- Top of a robot's column; carries the turning neck and its drive. Origin: the pan axis, y rearward.
- Sits on two posts with level tops, y = -65 to -25, outer faces at x = ±55. The posts lean back by 8.5 degrees. Their outer faces have two slots each for M5 nuts, 10 mm in from the front and rear faces. The outer edges of their tops have 3 mm chamfers.
- Bearing housing on the pan axis: spigot 38 mm across and 3.5 long, four M4 threads on a 49 mm circle, at 45 degrees to x.
- A second gear's shaft turns in a bush, 8 mm outside, at y = -44. The gears have 0.2 mm of backlash.
- Servo pillars, M4: x = ±28, y = -60 and -28.
- Covers, screwed from below with M4: (±24, -77), (±42, -20), (±38, -2).
- Loads: 145 N along the gear teeth, 53 N apart; 25 N on the screen, up to 274 mm above the posts' tops.
- 60 a year.

Two jobs meet here: holding the neck upright, and keeping two gears at the right distance. One 4 mm aluminium plate, laser-cut and folded, does both.

It is a saddle. Its top rests on the posts, and two flanges reach down their outer sides with 0.1 mm of play each. The bends' 4 mm inside radius overlaps the edges of the posts' 3 mm chamfers by 0.1 mm, and on those the top would not lie flat. The posts' designer is therefore asked for 4 mm chamfers: they leave the posts' tops level out to x = ±51, and the bends start at ±51.1. Eight M5 screws in the side slots hold it, so the 25 x 0.274 = 6.9 N m from the screen does not hang on screws in the posts' ends.

Laser-cut edges and folding would not keep the gear centres true. The 38 and 8 mm bores are therefore finished after folding, in one set-up, 44 mm apart. The housing seats on the plate's top, and its 3.5 mm spigot ends within the 4 mm thickness.

The top narrows forward and ends behind in a 33 mm radius round the housing. The other holes in the top are 4.5 mm, since the bores do the locating.

The model, in OpenSCAD:

```openscad
/* Neck plate. A saddle that seats on both masts, the brief's posts. Its two bores, for the housing's spigot and the servo gear's bush, set the gears' centres.
Drawn in the robot's frame, with z up from the floor: the pan axis stands at y = 114, and the plate's top lies at z = 885. */

$fn = 96;
eps = 0.01;

CLEAR = [[3, 3.4], [4, 4.5], [5, 5.5], [6, 6.6]];  // clearance holes, ISO 273 medium

function polar(radius, degrees) = radius * [cos(degrees), sin(degrees)];

// Each point and its mirror image in x.
function both_sides(points) = [for (p = points, side = [-1, 1]) [side * p.x, p.y]];

LEAN = 8.5;  // the column leans back
SEAM_AT_FLOOR = -91;  // y where the plane of the column's side seams meets the floor
PAN_Y = 114;
CAP_SCREWS = both_sides([[24, 37], [42, 94]]);  // x, y
NAPE_SCREWS = both_sides([[38, 112]]);
NECK_PLATE_Z = 885;
NECK_PLATE_T = 4;
NECK_PLATE_FRONT = 29;
NECK_PLATE_REAR = 131;
NECK_PLATE_RADIUS = 33;
NECK_PLATE_ROWS = [848, 872];  // up the column
PAN_PCD = 49;
PAN_SPIGOT = [38, 3.5];
PINION_BUSH = [6, 8, 4, 12];  // flanged composite bush: bore, outside, length, flange
MODULE_M = 1;
TEETH = 44;
GEAR_CENTRES = MODULE_M * TEETH;
SERVO_POSTS = both_sides([[28, 16], [28, -16]]);
MAST = [20, 40];
MAST_X = 45;
MAST_FRONT = -8;
MAST_REAR = MAST_FRONT - MAST[1];
MAST_SIDE = MAST_X + MAST[0] / 2;
SIDE_SLOTS = [MAST_FRONT - 10, MAST_REAR + 10];

// Holes along z.
module cut_through(points, diameter) {
    for (p = points)
        translate([p.x, p.y, NECK_PLATE_UNDER - eps])
            cylinder(h = NECK_PLATE_T + 2 * eps, d = diameter);
}

function ring(diameter, count, start = 0) =
    [for (k = [0 : count - 1]) polar(diameter / 2, start + 360 * k / count)];

function unit(v) = v / norm(v);

// The points of an arc that rounds corner p, between its neighbours a and b.
function corner_arc(a, p, b, r) =
    let (
        u = unit(a - p),
        v = unit(b - p),
        angle = acos(u * v),
        centre = p + unit(u + v) * r / sin(angle / 2),
        from = p + u * r / tan(angle / 2) - centre,
        start = atan2(from.y, from.x),
        sweep = sign(cross(v, u)) * (180 - angle),
        steps = ceil($fn * (180 - angle) / 360)
    )
    [for (i = [0 : steps]) centre + polar(r, start + sweep * i / steps)];

// A polygon with a radius for each corner; 0 leaves it sharp.
module rounded_polygon(points, radii) {
    n = len(points);
    polygon([
        for (i = [0 : n - 1])
            each radii[i] == 0
                ? [points[i]]
                : corner_arc(points[(i + n - 1) % n], points[i], points[(i + 1) % n], radii[i])
    ]);
}

// The section of sheet that is folded square down both sides, with an inside radius of one thickness.
module bent_strip(inside, bottom, top, thickness) {
    outside = inside + thickness;
    under = top - thickness;
    rounded_polygon(
        [[-outside, bottom], [-outside, top], [outside, top], [outside, bottom],
         [inside, bottom], [inside, under], [-inside, under], [-inside, bottom]],
        [0, 2 * thickness, 2 * thickness, 0, 0, thickness, thickness, 0]
    );
}

// x across, height up the column, depth forward of the seams
function on_column(x, height, depth) = [
    x,
    SEAM_AT_FLOOR + height * sin(LEAN) - depth * cos(LEAN),
    height * cos(LEAN) + depth * sin(LEAN)
];

function column_yz(height, depth) =
    let (p = on_column(0, height, depth)) [p.y, p.z];

MAST_MIDDLE = MAST_FRONT - MAST[1] / 2;
MAST_TOP = (NECK_PLATE_Z - NECK_PLATE_T - MAST_MIDDLE * sin(LEAN)) / cos(LEAN);  // up the column, on the mast's axis
PAN_SERVO_Y = PAN_Y - GEAR_CENTRES;
NECK_PLATE_UNDER = NECK_PLATE_Z - NECK_PLATE_T;
NECK_PLATE_HALF = MAST_SIDE + 0.1;
NECK_PLATE_BORES = [[PAN_Y, PAN_SPIGOT[0]], [PAN_SERVO_Y, PINION_BUSH[1]]];  // y, diameter
NECK_PLATE_LEAD = 0.4;

t = NECK_PLATE_T;
foot = NECK_PLATE_ROWS[0] - 10;
front = round(on_column(0, MAST_TOP, MAST_FRONT).y);
rear = round(on_column(0, MAST_TOP, MAST_REAR).y);
half = NECK_PLATE_HALF;
knee = NECK_PLATE_Z - 24;

module saddle() {
    intersection() {
        translate([0, PAN_Y, 0])
            rotate([90, 0, 0])
                linear_extrude(PAN_Y)
                    bent_strip(half, 800, NECK_PLATE_Z, t);
        rotate([90, 0, 90])
            linear_extrude(4 * half, center = true)
                rounded_polygon(
                    [column_yz(foot, MAST_FRONT), column_yz(foot, MAST_REAR),
                     [rear, knee], [rear, NECK_PLATE_Z + 1],
                     [front, NECK_PLATE_Z + 1], [front, knee]],
                    [6, 6, 0, 0, 0, 0]
                );
    }
}

module top() {
    right = [[31, NECK_PLATE_FRONT], [42, front], [49, rear], [47, NECK_PLATE_REAR]];
    left = [for (i = [3 : -1 : 0]) [-right[i].x, right[i].y]];
    translate([0, 0, NECK_PLATE_UNDER])
        linear_extrude(t) {
            rounded_polygon(concat(right, left), [8, 0, 0, 8, 8, 0, 0, 8]);
            translate([0, PAN_Y])
                circle(NECK_PLATE_RADIUS);
        }
}

module bore(diameter) {
    translate([0, 0, -t - eps])
        cylinder(h = t + 2 * eps, d = diameter);
    translate([0, 0, -NECK_PLATE_LEAD])
        cylinder(h = NECK_PLATE_LEAD + eps, r1 = diameter / 2, r2 = diameter / 2 + NECK_PLATE_LEAD + eps);
}

difference() {
    union() {
        saddle();
        top();
    }
    for (b = NECK_PLATE_BORES)
        translate([0, b[0], NECK_PLATE_Z])
            bore(b[1]);
    cut_through(
        concat(
            CAP_SCREWS,
            NAPE_SCREWS,
            [for (p = ring(PAN_PCD, 4, 45)) p + [0, PAN_Y]],
            [for (p = SERVO_POSTS) p + [0, PAN_SERVO_Y]]
        ),
        lookup(4, CLEAR)
    );
    for (s = NECK_PLATE_ROWS, d = SIDE_SLOTS)
        translate(on_column(0, s, d))
            rotate([0, 90, 0])
                cylinder(h = 2 * (half + t + eps), d = lookup(5, CLEAR), center = true);
}
```
